This is the main part of the magnetic core of a 100 VA, 50/60 Hz transformer. It passes through the coil and returns the flux on both sides. Datum: the coil's axis.

- Coil former: bore 29.0 × 35.6 mm at its narrowest, 42 mm long. The finished coil reaches 28.2 mm to each side of the axis.
- The coil slides on from the front; a separate straight core piece, 35 mm high, then closes the open end and is joined at both outer sides. The joint may not stand out beyond the sides.
- Flux: 0.296 V per turn at 50 Hz, at no more than about 1.4 T.
- The back must be flat, to take a mounting plate.
- Width at most 95 mm.
- Yearly need: 50,000, at a competitive price.

An E shape lets the coil slide on from the front. The tongue is 28.6 mm wide and the stack 35 mm high, which leaves 0.4 and 0.6 mm of play in the bore. At 96% iron the flux density is 0.296 / (4.44 × 50 × 0.00096) = 1.39 T.

The outer legs and the back yoke each carry half the flux, so 14.3 mm, half the tongue, is enough. The windows are 14.3 × 42.9 mm: 0.4 mm clear of the coil's side and 0.9 mm longer than the former. With these proportions, two Es stamped nose to nose yield two closing pieces from their windows.

About 67 sheets of 0.5 mm M400-50A are stamped and interlocked in the die; thin sheets limit eddy currents. Each outer leg ends in half of a 1 mm deep groove, where the closing weld lies below the side face. The two 5.6 mm corner holes belong to the sheet pattern and stay empty.

The part in CadQuery (millimetres):

```python
"""E stack."""

import cadquery as cq

CORE_W = 85.8
LEG = CORE_W / 6
TONGUE, WINDOW_L, CORE_D = 2 * LEG, 3 * LEG, 5 * LEG
STACK = 35
CORE_HOLE = 5.6
SEAM_R, SEAM_DEPTH = 6.5, 1  # groove for the weld between E and I

hole_x, hole_y = (CORE_W - LEG) / 2, (CORE_D - LEG) / 2
seam_x = CORE_W / 2 + SEAM_R - SEAM_DEPTH

# the origin is the middle of the tongue
stack = (
    cq.Workplane("XY")
    .moveTo(0, LEG / 2)
    .rect(CORE_W, WINDOW_L + LEG)
    .extrude(STACK / 2, both=True)
    .pushPoints([(-(TONGUE + LEG) / 2, 0), ((TONGUE + LEG) / 2, 0)])
    .rect(LEG, WINDOW_L)
    .cutThruAll()
    .pushPoints([(-hole_x, hole_y), (hole_x, hole_y)])
    .circle(CORE_HOLE / 2)
    .cutThruAll()
    .pushPoints([(-seam_x, -WINDOW_L / 2), (seam_x, -WINDOW_L / 2)])
    .circle(SEAM_R)
    .cutThruAll()
)

result = stack
```
